In each of the robot's two main arm joints a worm wheel has to turn two small sun gears, one on each side of it. You are designing the sleeve that joins them. All sizes are from the wheel's middle plane. The wheel has a 25 mm bore, a hub 16 mm wide and an 8 mm keyway 3.3 mm deep. A 25 x 37 x 7 mm ball bearing sits on either side, from 8 to 15 mm. Each sun gear brings a 10 mm square shank, which reaches in to 2 mm from the middle; its round shoulder begins at 16.6 mm. The suns must be free to find their own centre. The wheel gives 53 Nm, 61 Nm at peak, and half goes to each side. It runs in grease. We make 120 a year.

One plain sleeve does it: 25 mm outside for wheel and bearings alike, with a square hole right through for both suns. It is turned from 42CrMo4, the keyseat is milled, and the square is broached in a single pull, so both ends line up by themselves.

The square is 10.08 mm across. The 0.08 mm of play lets each sun settle between its planets. The outside is 25.01 mm, a light grip in the bearings.

The keyseat lies over a flat of the square and not over a corner. That leaves 3.5 mm of steel beneath it; over a corner it would be 1.4 mm. At 61 Nm the key presses on the sleeve with 4,900 N / (16 x 4 mm) = 77 MPa.

The sleeve is 33 mm long. It reaches right through both bearings and stops 0.1 mm short of each sun's shoulder, which keeps the suns from sliding inwards.

The model, in OpenSCAD:

```openscad
// Wheel sleeve.

$fn = 96;

SHAFT_D = 25;
TWIN_HUB_W = 16;
SUN_SQUARE = 10;
STAGE_Z = 17;
SEAT = 0.01;
eps = 0.1;

// DIN 6885 A seat on the +x side of a shaft along z.
module keyseat(shaft, width, depth, lo, hi) {
    translate([shaft / 2 - depth, 0, 0])
        rotate([90, 0, 90])
            linear_extrude(depth + eps)
                hull()
                    for (z = [lo + width / 2, hi - width / 2])
                        translate([0, z]) circle(d = width);
}

module sleeve_bar() {
    end = STAGE_Z - 0.5;
    bore = SUN_SQUARE / 2;
    r = (SHAFT_D + SEAT) / 2;
    bore_chamfer = 1;
    chamfer = 0.8;
    rotate_extrude()
        polygon([
            [bore, -end + bore_chamfer],
            [bore + bore_chamfer, -end],
            [r - chamfer, -end],
            [r, -end + chamfer],
            [r, end - chamfer],
            [r - chamfer, end],
            [bore + bore_chamfer, end],
            [bore, end - bore_chamfer]
        ]);
}

difference() {
    sleeve_bar();
    cube([SUN_SQUARE + 0.08, SUN_SQUARE + 0.08, 2 * STAGE_Z], center = true);
    keyseat(SHAFT_D + SEAT, 8, 4 + SEAT / 2, -TWIN_HUB_W / 2 - 4, TWIN_HUB_W / 2 + 4);
}
```
